Coolant as cold as -10 °C stands in a plastic tank inside a chiller, in a room of up to 30 °C. The tank's front wall needs a cover so that it doesn't sweat onto the machinery below.
- The wall is 164 mm wide and 127 mm high. Its edges are rounded to 15 mm, which leaves 134 × 97 mm flat, with no fittings.
- Foam 10 mm thick already covers the tank's sides, roof and floor, and ends flush with the front wall. Its cut edges must be covered too.
- Outside, that foam measures 184 × 147 mm. Its two upper corners have a 25 mm radius and the lower ones are square.
- It carries nothing but its own weight, and should stay on for the machine's life.
- 3,000 machines are built a year, with one in each.

How thick it must be depends on the air's moisture. With 10 mm of ordinary foam (0.036 W/mK) and still air outside (8 W/m²K), the outer surface settles at 30 - 40 × 0.125 / (0.278 + 0.125) = 17.6 °C. That stays dry up to roughly 47% humidity. It is an estimate, to be tested in damp weather. A room at 30 °C is often damper than that, and the pad as drawn then sweats, so it must be thicker. With 25 mm the surface settles at 30 - 40 × 0.125 / (0.694 + 0.125) = 23.9 °C, which stays dry up to roughly 70%. The sensors' wires, which pass close in front of the tank, must then be led round the pad. Bare, the wall would be far colder and wet most of the time.

The pad is 184 × 147 mm, the full outline of the foam round the tank. It therefore overlaps the cut edges by 10 mm on every side. Those edges would otherwise be open joints where damp air reaches the cold wall, and they also give glue a surface all round. The upper corners follow the 25 mm radius, so nothing sticks out to be torn.

A steel-rule die cuts it from flat foam in one stroke. There are no holes, as the wall has no fittings.

The part in FreeCAD (millimetres):

```python
"""Tank front pad."""

import FreeCAD as App
import Part
from FreeCAD import Vector

FOAM = 10
TANK_Y = (-164, 0)
TANK_Z = (325, 452)
TANK_R = 15
CUP_Z = TANK_Z[1] + FOAM
SHELF_Z = TANK_Z[0] - FOAM

pad = Part.makeBox(
    FOAM,
    TANK_Y[1] - TANK_Y[0] + 2 * FOAM,
    CUP_Z - SHELF_Z,
    Vector(0, TANK_Y[0] - FOAM, SHELF_Z),
)
top_corners = [
    e for e in pad.Edges
    if abs(e.CenterOfMass.z - CUP_Z) < 0.001 and abs(e.Length - FOAM) < 0.001
]
result = pad.makeFillet(TANK_R + FOAM, top_corners)
Part.show(result)
```
